A laboratory lift needs a straight guide for its carriage, 800 a year. Datum: x 0 and y 0 midway between the two guide axes, z 0 at the rail's foot.

Four acetal blocks run on it, two on each axis at y ±24. Each is 25 mm high, with a 10.2 mm bore and a 5 mm slit towards −x; its back is at x −6.75. They sweep z 15 to 275.

The rail mounts on a tower wall at x −12, which has M4 threads at y 0, z 20, 139 and 258. A 15 mm gas spring stands in front of it at (1.5, 0). An end stop sits on top at z 278 and is held at (0, ±24); the spring can push it up with 130 N.

The carriage bears 60 N at y −169. With block centres 85 mm apart, each block presses sideways with 60 × 169 / 85 / 2 = 60 N. No grease is used.

Two parallel bars and their mounting web come out of one die, so no separate shafts have to be aligned. The rail is extruded in 6063-T6, sawn to 278 mm and anodised 15 µm as a hard face for the acetal.

The bars are 10 mm across, 0.1 mm a side under the blocks' bores. Each stands on a 4 mm neck, with 0.5 mm to spare on both sides of the slit. The neck is the weak section: 60 N acts 8 mm from the web, and over one block's length that gives 60 × 8 / (25 × 4² / 6) = 7 MPa, which is low for this alloy.

The web is 4 mm thick and its face lies 2 mm behind the gas spring. A raised M4 button head, 2.2 mm high, would touch the spring, so the three screws are countersunk.

The bars are solid, so their upper ends take M4 threads 10 mm deep for the end stop.

The part in OpenSCAD (millimetres):

```openscad
// Rail.

$fn = 96;

RAIL_WALL = -12;
BAR_D = 10;
BAR_Y = 24;
RAIL_L = 278;
RAIL_HOLES = [20, 139, 258];
PITCH = 0.7;  // M4
PLATE = 4;
eps = 1;

// A drilled hole from z = 0 up, with a conical tip.
module hole(d, depth) {
    translate([0, 0, -eps]) cylinder(d = d, h = depth + eps);
    translate([0, 0, depth - 0.01]) cylinder(d = d, h = 0.01);
    translate([0, 0, depth]) cylinder(d1 = d, d2 = 0, h = 0.3 * d);
}

module countersunk(d, depth, countersink) {
    r = d / 2;
    sunk = countersink / 2;
    rotate_extrude()
        polygon([
            [0, -eps], [sunk, -eps], [sunk, 0], [r, sunk - r],
            [r, depth], [0, depth + 0.6 * r]
        ]);
}

module tapped(m, depth) {
    r = (m - PITCH) / 2;
    bottom = depth + 3 * PITCH;
    rotate_extrude()
        polygon([
            [0, -eps], [m / 2, -eps], [m / 2, depth], [r, depth],
            [r, bottom], [0, bottom + 0.6 * r]
        ]);
}

module rail_section() {
    translate([RAIL_WALL, -BAR_Y - 3])
        offset(r = 0.5) offset(delta = -0.5)
            square([PLATE, 2 * (BAR_Y + 3)]);
    for (y = [-BAR_Y, BAR_Y])
        translate([0, y]) {
            circle(d = BAR_D);
            translate([-9, -2]) square([9, 4]);
        }
}

difference() {
    linear_extrude(height = RAIL_L) rail_section();

    for (z = RAIL_HOLES)
        translate([RAIL_WALL + PLATE, 0, z])
            rotate([0, -90, 0])
                countersunk(4.5, 5, countersink = 9);

    for (y = [-BAR_Y, BAR_Y])
        translate([0, y, RAIL_L])
            rotate([180, 0, 0])
                tapped(4, 10);
}
```
